- Keeps the body of a servo motor's encoder from turning, while the body rides on the motor shaft with bearings of its own.
- It must follow about 0.1 mm of axial heat growth and a few hundredths of shaft run-out, for every turn up to 5000 rpm, with little force on the encoder's bearings.
- It must not let the body rotate: one count is 0.57 µm at a radius of 14.5.
- Fixed side, in front: two bosses with M3 threads on radius 22.6, at 20° and 200°.
- Encoder side, behind: two feet with M2 threads on radius 20.5, at 110° and 290°. Bosses and feet meet the coupling in nearly one plane.
- The encoder's nose, 22.8 diameter, passes through the middle. Outside, the room is 54 diameter.
- Closed, dry space, up to about 100 °C.
- 100,000 a year.

The coupling has to be soft along the axis and sideways but stiff in rotation. A flat spring does this in one stamping, from hard 301 strip 0.3 mm thick.

A ring, 29 outside and 24.4 inside, clears the nose by about 0.8 mm. Two pairs of parallel arms run from it, one pair to the bosses and one, square to the first, to the feet. Each pair gives way across its length, so together they follow run-out in any direction. Rotation loads the arms lengthwise, where they are stiff.

The arms are 1.2 mm wide and about 14 mm long between spoke and eye. With the ring taken as rigid, 0.1 mm of axial travel costs about 0.2 N.

The eyes have holes of 3.6 and 2.2 mm, so the screws can be tightened with the spring at rest. Corners of 0.5 mm ease the stress at the arms' roots.

The part in CadQuery (millimetres):

```python
"""Encoder coupling."""

import math
import cadquery as cq

BOARD_SCREW_CIRCLE = 41
COUPLING_SHEET = 0.3
COUPLING_RING = (29, 24.4)
COUPLING_ANGLE = 20  # of the eyes on the fixed bosses; those on the encoder lie square to them
COUPLING_EYES = ((22.6, 6.4, 3.6), (BOARD_SCREW_CIRCLE / 2, 5, 2.2))  # on the fixed bosses and on the encoder: radius, outside, hole
COUPLING_LEAD = 37  # angle about the axis from the arm's nearest point to its eye
COUPLING_ARM = 1.2
COUPLING_SPOKE = (4, 8)  # from, to


def polar(radius, degrees):
    return radius * math.cos(math.radians(degrees)), radius * math.sin(math.radians(degrees))


def circle_of(diameter, count, start):
    return [polar(diameter / 2, start + 360 * k / count) for k in range(count)]


ENCODER_SCREWS = circle_of(2 * COUPLING_EYES[0][0], 2, COUPLING_ANGLE)
COUPLING_SCREWS = circle_of(2 * COUPLING_EYES[1][0], 2, COUPLING_ANGLE + 90)


def coupling_outline():
    """A stiff ring with two pairs of parallel arms. Each pair gives way across its length, and both along the axis; neither lets the ring turn."""
    start, end = COUPLING_SPOKE
    sketch = cq.Sketch().circle(COUPLING_RING[0] / 2)
    for k, (places, (radius, eye, _)) in enumerate(zip((ENCODER_SCREWS, COUPLING_SCREWS), COUPLING_EYES)):
        x, y = polar(radius, COUPLING_LEAD)
        arm = [
            (0, -end),
            (x + COUPLING_ARM / 2, -end),
            (x + COUPLING_ARM / 2, y),
            (x - COUPLING_ARM / 2, y),
            (x - COUPLING_ARM / 2, -start),
            (0, -start),
            (0, -end),
        ]
        angle = COUPLING_ANGLE - COUPLING_LEAD + 90 * k
        turns = [cq.Location((0, 0, 0), (0, 0, 1), angle + turn) for turn in (0, 180)]
        sketch = sketch.push(turns).polygon(arm).reset()
        sketch = sketch.push(places).circle(eye / 2).reset()
    return sketch.clean().vertices().fillet(0.5).reset()


profile = coupling_outline().circle(COUPLING_RING[1] / 2, mode="s")
for places, (_, _, hole) in zip((ENCODER_SCREWS, COUPLING_SCREWS), COUPLING_EYES):
    profile = profile.push(places).circle(hole / 2, mode="s").reset()

result = cq.Workplane("XY").placeSketch(profile).extrude(COUPLING_SHEET)
```
